To tension a mower's rubber track, an M12 screw pushes each end wheel's 20 mm axle along slots in a channel beam, and this piece carries the push round the wheel to the axle. Measured from the axle, the wheel's radius is 60 mm and the screw's fixed block begins 133 mm away, while the axle moves up to 26 mm toward that block; the beam is 71 mm wide inside, and the wheel with its spacers fills 59.5 mm of it. The screw ends in an 8.5 mm point, 3 mm long, and pushes with up to 1,500 N while the axle's nuts are loose; later the nuts clamp the axle to the beam. Mud and water reach everything; 2,000 are needed a year.

The push has to pass a wheel and end evenly on both sides of it, which calls for a U. I bend it from 35 x 5 mm flat bar in S355, drill it in a jig so that the axle holes line up, and zinc plate it.

Width is tight: 60 mm inside clears the 59.5 mm wheel stack, and 70 mm outside slides in the 71 mm beam. The outer face of the cross piece lies 105 mm from the axle. Moved in by 26 mm it reaches 131 mm, 2 mm short of the screw's block, and its inner face stays 40 mm off the wheel.

The axle holes are 20.5 mm. A 9 mm hole in the cross piece takes the screw's point, so the yoke can't slip off, and the screw's shoulder does the pushing. Taken as a simple beam, the cross piece sees 1,500 × 65 / 4 = 24,400 N mm; at the hole, 26 × 5² / 6 = 108 mm³ gives 225 N/mm². Mild steel would have almost nothing left.

The part in FreeCAD (millimetres):

```python
"""Tension yoke."""

import FreeCAD as App
import Part
from FreeCAD import Vector

CLEAR = {3: 3.4, 4: 4.5, 5: 5.5, 6: 6.6, 8: 9, 10: 11, 12: 13}  # clearance holes

BEAM_GAP = 71
YOKE_T, YOKE_W, YOKE_REACH, YOKE_H, YOKE_END = 5, BEAM_GAP - 1, 105, 35, 18  # flat bar
AXLE_D = 20


def holes(part, points, axis, d, reach=50):
    """Round holes, reach deep to both sides of the points."""
    for p in points:
        part = part.cut(Part.makeCylinder(d / 2, 2 * reach, p - axis * reach, axis))
    return part


def rounded_block(w, end, r):
    """Block from -w to w in x and up to end in y, with its two upright edges at end rounded."""
    block = Part.makeBox(2 * w, end + YOKE_END, YOKE_H, Vector(-w, -YOKE_END, -YOKE_H / 2))
    corners = [e for e in block.Edges
               if abs(e.CenterOfMass.y - end) < 0.01 and abs(abs(e.CenterOfMass.x) - w) < 0.01]
    return block.makeFillet(r, corners)


def make_tension_yoke():
    w = YOKE_W / 2
    outside = rounded_block(w, YOKE_REACH, 2 * YOKE_T)
    inside = rounded_block(w - YOKE_T, YOKE_REACH - YOKE_T, YOKE_T)
    part = outside.cut(inside)
    part = holes(part, [Vector(0, 0, 0)], Vector(1, 0, 0), AXLE_D + 0.5)
    part = holes(part, [Vector(0, YOKE_REACH, 0)], Vector(0, 1, 0), CLEAR[8], 10)
    return part.removeSplitter()


result = make_tension_yoke()
Part.show(result)
```
